A bevel pinion deep in a robot's wrist pushes its bearing outward, and something has to hold that bearing in. z runs out along the pinion's shaft from the wrist centre.

The bearing is 52 outside, and its outer ring ends at z = 90.6 in a bore that runs on to z = 94. From there a rough cored hole of Ø60 leads out to a milled seat at z = 146, Ø92 across. The pinion's Ø25 shaft comes out through the middle, turning at up to 1,250 rpm. A reducer's rotating face begins at z = 158.

Thrust is up to 2.4 kN. Only the outer ring may be touched. The casting round the hole can be drilled and tapped from the seat. The space is filled with grease. One per robot, so 120 a year.

The bearing lies 55 mm below the nearest place for a screw, so the retainer is a flanged tube that reaches down to it. It is turned from S355 bar in one piece.

The tube is Ø51.6 outside. It slides the last 3.4 mm into the bearing's own bore and clears the rough hole by about 4 mm all round. Its bore is Ø44, so it presses only on the outer ring and stands well clear of the shaft. With a 3.8 mm wall, 2,400 N over 570 mm² is 4 MPa.

The flange is Ø90 and 4 thick. Four M5 screws stand 38 mm from the axis, in the middle of the land between the Ø60 hole and the Ø92 seat, and carry 600 N each. Their heads end at z = 155, 3 mm short of the turning reducer.

The model, in build123d:

```python
"""Stem retainer."""

import math
from collections import namedtuple
from build123d import *

LEAD_IN = 0.5
HEADROOM = 9  # every cut starts this far above its face
Thread = namedtuple("Thread", "pitch head key clear sink")
METRIC = {3: Thread(0.5, 5.5, 2.5, 3.4, 6.5), 4: Thread(0.7, 7, 3, 4.5, 8), 5: Thread(0.8, 8.5, 4, 5.5, 10), 6: Thread(1, 10, 5, 6.6, 11),
          8: Thread(1.25, 13, 6, 9, 14), 10: Thread(1.5, 16, 8, 11, 18), 12: Thread(1.75, 18, 10, 13.5, 20), 16: Thread(2, 24, 14, 17.5, 26),
          20: Thread(2.5, 30, 17, 22, 33), 24: Thread(3, 36, 19, 26, 40)}
Holes = namedtuple("Holes", "way at points d depth kind pitch tilt", defaults=("drill", None, None))  # kind: drill, ream, sink or tap; tilt: the frame of a slanted face
Bore = namedtuple("Bore", "way at centre steps cored", defaults=(0,))  # steps: (diameter, depth), widest first
Spigot = namedtuple("Spigot", "way at centre d height outside cored")
Flat = namedtuple("Flat", "way at outline deep", defaults=(0,))
Pocket = namedtuple("Pocket", "way at outline deep")  # milled from the solid
Undercut = namedtuple("Undercut", "way at centres d width")  # the back of a flange, faced by a disc cutter that comes in from the side
Groove = namedtuple("Groove", "way at centres d width")  # for a circlip in a bore; at: its outer flank
Keyseat = namedtuple("Keyseat", "key d z")  # on the +X side of a shaft
Bolts = namedtuple("Bolts", "size length grip points")
Bearing = namedtuple("Bearing", "name bore outside width")
Turned = namedtuple("Turned", "outer inner grooves corner funnel", defaults=(None, (), 0, 0))


def polar(radius, angle, centre=(0, 0)):
    return centre[0] + radius * math.cos(math.radians(angle)), centre[1] + radius * math.sin(math.radians(angle))


def corners(x, y, centre=(0, 0)):
    return [(centre[0] + i * x, centre[1] + j * y) for i, j in ((1, 1), (-1, 1), (-1, -1), (1, -1))]


def clearance(bolts, way, at, depth=None):
    return Holes(way, at, bolts.points, METRIC[bolts.size].clear, depth or bolts.grip + 2)


def chain(arcs):
    """A face from arcs (start, middle or None, end) joined by straight lines."""
    points, edges = [p for arc in arcs for p in arc if p], []
    if sum(a[0] * b[1] - a[1] * b[0] for a, b in zip(points, points[1:] + points[:1])) < 0:
        arcs = [arc[::-1] for arc in arcs[::-1]]
    for (start, middle, end), following in zip(arcs, arcs[1:] + arcs[:1]):
        if middle:
            edges.append(Edge.make_three_point_arc(start, middle, end))
        if math.dist(end, following[0]) > 1e-6:
            edges.append(Edge.make_line(end, following[0]))
    return Face(Wire(edges))


def rounded(points, radius=0):
    """A polygon of corners (x, y) or (x, y, radius)."""
    arcs = []
    for before, corner, after in zip(points[-1:] + points[:-1], points, points[1:] + points[:1]):
        here, r = Vector(corner[:2]), corner[2] if len(corner) > 2 else radius
        a, b = ((Vector(p[:2]) - here).normalized() for p in (before, after))
        half = math.radians(a.get_angle(b)) / 2
        start, end = (tuple(here + v * (r / math.tan(half))) for v in (a, b))
        arcs.append((start, tuple(here + (a + b).normalized() * (r / math.sin(half) - r)) if r else None, end))
    return chain(arcs)


def oblong(x0, x1, y0, y1, radius=0):
    return rounded([(x0, y0), (x1, y0), (x1, y1), (x0, y1)], radius)


def belt(circles):
    """The outline that wraps circles (x, y, radius) anticlockwise; a negative radius is a hollow."""
    normals = [math.degrees(math.atan2(b[1] - a[1], b[0] - a[0]) - math.acos((a[2] - b[2]) / math.dist(a[:2], b[:2]))) for a, b in zip(circles, circles[1:] + circles[:1])]
    arcs = []
    for (x, y, r), first, last in zip(circles, normals[-1:] + normals[:-1], normals):
        sweep = (last - first) % 360 if r > 0 else -((first - last) % 360)
        arcs.append(tuple(polar(r, first + sweep * f, (x, y)) for f in (0, 0.5, 1)))
    return chain(arcs)


def disc(diameter, centre=(0, 0)):
    return Face(Wire.make_circle(diameter / 2, Plane(origin=centre)))


def stations(steps, inside, sharp=0, funnel=0):
    """The (radius, z) corners along stepped diameters, with a lead-in at every edge."""
    ends, sizes = [steps[0], *(z for _, z in steps[1:])], [d / 2 for d, _ in steps[1:]]
    side, points = -1 if inside else 1, []
    for k, r in enumerate(sizes):
        for z, way, other in ((ends[k], 1, k - 1), (ends[k + 1], -1, k + 1)):
            drop = side * (r - sizes[other]) if 0 <= other < len(sizes) else 9
            c = min(LEAD_IN, drop) if r and 2 * r != sharp and drop > 0.15 and ends[k + 1] - ends[k] > 1.5 else 0
            c, run = (drop, funnel * drop) if funnel and r == min(sizes) else (c, c)
            points += [(r - side * c, z), (r, z + way * run)][::way] if c else [(r, z)]
    return [p for p, q in zip(points, [None] + points) if not q or math.dist(p, q) > 1e-6]


def half_section(points):
    return Plane.XZ * rounded(points)


def section_of(turned, sharp=0):
    outside = stations(turned.outer, False, sharp)
    if turned.corner:
        outside[:2] = [(outside[1][0], outside[0][1], turned.corner)]
    inside = stations(turned.inner, True, funnel=turned.funnel) if turned.inner else [(0, outside[0][1]), (0, outside[-1][1])]
    while len(inside) > 2 and inside[0][0] == inside[1][0] == 0 and inside[2][0] == 0:
        inside.pop(1)
    return half_section(outside + inside[::-1])


def gear_outline(gear, socket=False):
    """Involute teeth of 20 degrees, the first on +X, a little longer than the blank; or the socket that takes them as a spline."""
    pitch = gear.module * gear.teeth / 2
    base, root, tip = pitch * math.cos(math.radians(20)), pitch - (0.9 if socket else 1.25) * gear.module, pitch + (1.2 if socket else 1.1) * gear.module
    involute = lambda r: math.degrees(math.tan(a := math.acos(min(base / r, 1))) - a)
    half = lambda r: 90 / gear.teeth - math.degrees(BACKLASH * gear.module / 2 / pitch) * (not socket) + involute(pitch) - involute(r)
    blend = 0.38 * gear.module if root + gear.module / 2 < base else 0  # the hob's tip radius, at the foot of a radial flank
    foot = [(root + up * blend, half(root) + math.degrees(out * blend / root)) for up, out in ((0, 1.05), (0.37, 0.35))]
    flank, arcs = [*foot, *((r, half(r)) for r in (max(root, base), pitch, tip))], []
    for k in range(gear.teeth):
        rising, falling = ([polar(r, 360 * k / gear.teeth + side * a) for r, a in flank] for side in (-1, 1))
        arcs += [(rising[0], blend and rising[1], rising[2 if blend else 0]), tuple(rising[2:]), tuple(falling[:1:-1]), (falling[2 if blend else 0], blend and falling[1], falling[0])]
    return chain(arcs)


def blank_size(gear):
    return gear.module * (gear.teeth + 2)


WAYS = {"+X": Vector(1, 0, 0), "-X": Vector(-1, 0, 0), "+Y": Vector(0, 1, 0), "-Y": Vector(0, -1, 0), "+Z": Vector(0, 0, 1), "-Z": Vector(0, 0, -1)}
ACROSS = {"X": Plane.YZ, "Y": Plane.XZ, "Z": Plane.XY}


def spot(way, at, point=(0, 0)):
    u, v = point
    return Vector({"X": (at, u, v), "Y": (u, at, v), "Z": (u, v, at)}[way[-1]])


def seat(way, at, point=(0, 0)):
    """A place on a face, with its z out of the face."""
    return Plane(spot(way, at, point), x_dir=(0, 1, 0) if way[1] == "X" else (1, 0, 0), z_dir=WAYS[way]).location


def laid(outline, axis, at):
    return Pos(spot(axis, at)) * (ACROSS[axis] * outline)


def prism(outline, axis, start, end, mode=Mode.ADD):
    extrude(laid(outline, axis, start), end - start, dir=WAYS["+" + axis], mode=mode)


def diameter_at(steps, z):
    return next(d for d, end in steps[1:] if z < end)


def in_bore(turned, diameter, z):
    """Whether a groove is cut from inside."""
    return bool(turned.inner) and diameter - diameter_at(turned.inner, z) < diameter_at(turned.outer, z) - diameter


def turn(turned, gear=None):
    revolve(section_of(turned, gear and blank_size(gear)), Axis.Z)
    for diameter, z, width in turned.grooves:
        prism(disc(diameter) if in_bore(turned, diameter, z) else disc(max(d for d, _ in turned.outer[1:]) + 1) - disc(diameter), "Z", z, z + width, Mode.SUBTRACT)
    if gear:
        hob(gear)


def hob(gear):
    prism(disc(blank_size(gear) + 8) - gear_outline(gear), "Z", gear.z0 - 1, gear.z1 + 1, Mode.SUBTRACT)


def key_outline(key, z):
    return belt([(0, z + side * (key.length - key.width) / 2, key.width / 2) for side in (-1, 1)])


def keyway(key, bore, z0, z1):
    prism(oblong(0, bore / 2 + key.hub, -key.width / 2, key.width / 2), "Z", z0, z1, Mode.SUBTRACT)


def pitch_of(holes):
    return holes.pitch or METRIC[holes.d].pitch


def drilled_depth(holes):
    return holes.depth + {"tap": 3 * pitch_of(holes) if holes.kind == "tap" else 0, "ream": 2}.get(holes.kind, 0)


def drill_size(holes):
    if holes.kind != "tap":
        return holes.d - (0.2 if holes.d < 13 else 0.5) * (holes.kind == "ream")
    core = holes.d - pitch_of(holes)
    return round(core + 0.01, 1) if core < 13 else round(2 * core) / 2


def lead_ins(bore):
    """The steps of a bore that get a chamfer: (diameter, depth of the shoulder)."""
    return [(d, top) for (wide, top), (d, deep) in zip(bore.steps, bore.steps[1:]) if wide - d >= 6 and deep - top >= 3 and top < 45]


def mouths(*cuts):
    """Where holes open, each with its z out of the face."""
    return [(holes.tilt or Location()) * seat(holes.way, holes.at, p) for holes in cuts for p in holes.points]


def cutter(cut):
    """The room that a cut takes away."""
    if isinstance(cut, (Flat, Pocket)):
        return [Solid.extrude(laid(cut.outline, cut.way[1], cut.at), WAYS[cut.way] * (cut.deep + HEADROOM))]
    if isinstance(cut, (Undercut, Groove)):
        return [Solid.extrude(laid(disc(cut.d, p), cut.way[1], cut.at), WAYS[cut.way] * -cut.width) for p in cut.centres]
    if isinstance(cut, Keyseat):
        return [Solid.extrude(laid(key_outline(cut.key, cut.z), "X", cut.d / 2 - cut.key.sunk), WAYS["+X"] * HEADROOM)]
    if isinstance(cut, Spigot):
        r = cut.d / 2
        points = [(0, 0), (r - LEAD_IN, 0), (r, -LEAD_IN), (r, -cut.height), (cut.outside / 2, -cut.height), (cut.outside / 2, HEADROOM), (0, HEADROOM)]
    else:
        steps = cut.steps if isinstance(cut, Bore) else [(cut.d, cut.depth), (drill_size(cut), drilled_depth(cut))][:1 + (cut.kind in ("tap", "ream"))]
        points, top = [(0, HEADROOM)], -HEADROOM
        for d, deep in steps:
            chamfered = isinstance(cut, Bore) and (d, top) in lead_ins(cut)
            points += [*([(d / 2 + LEAD_IN, -top), (d / 2, -top - LEAD_IN)] if chamfered else [(d / 2, -top)]), (d / 2, -deep)]
            top = deep
        points.append((0, -top))
    tool = Solid.revolve(half_section(points), 360, Axis.Z)
    return [place * tool for place in (mouths(cut) if isinstance(cut, Holes) else [seat(cut.way, cut.at, cut.centre)])]


def machine(cuts):
    for cut in cuts:
        add(cutter(cut), mode=Mode.SUBTRACT)


BACKLASH = 0.03  # of the module, off each gear's teeth
STEM_BEARING = Bearing("double-row ball bearing 3205", 25, 52, 20.6)
STEM_BEARING_AT = 70
RETAINER_AT, RETAINER_BOLTS = 146, Bolts(5, 12, 4, corners(33, 19))  # takes the stem pinion's thrust
STEM_RETAINER = Turned((STEM_BEARING_AT + STEM_BEARING.width, (51.6, RETAINER_AT), (90, 150)), (STEM_BEARING_AT + STEM_BEARING.width, (44, 150)))
RETAINER_CUTS = [clearance(RETAINER_BOLTS, "+Z", 150)]
turned = STEM_RETAINER
cuts = RETAINER_CUTS
gear = None
key = None
spline = None

with BuildPart() as piece:
    turn(turned, gear)
    if spline:
        hob(spline)
    if key:
        keyway(key, turned.inner[1][0], turned.outer[0], turned.outer[-1][1])
    machine(cuts)

result = piece.part
```
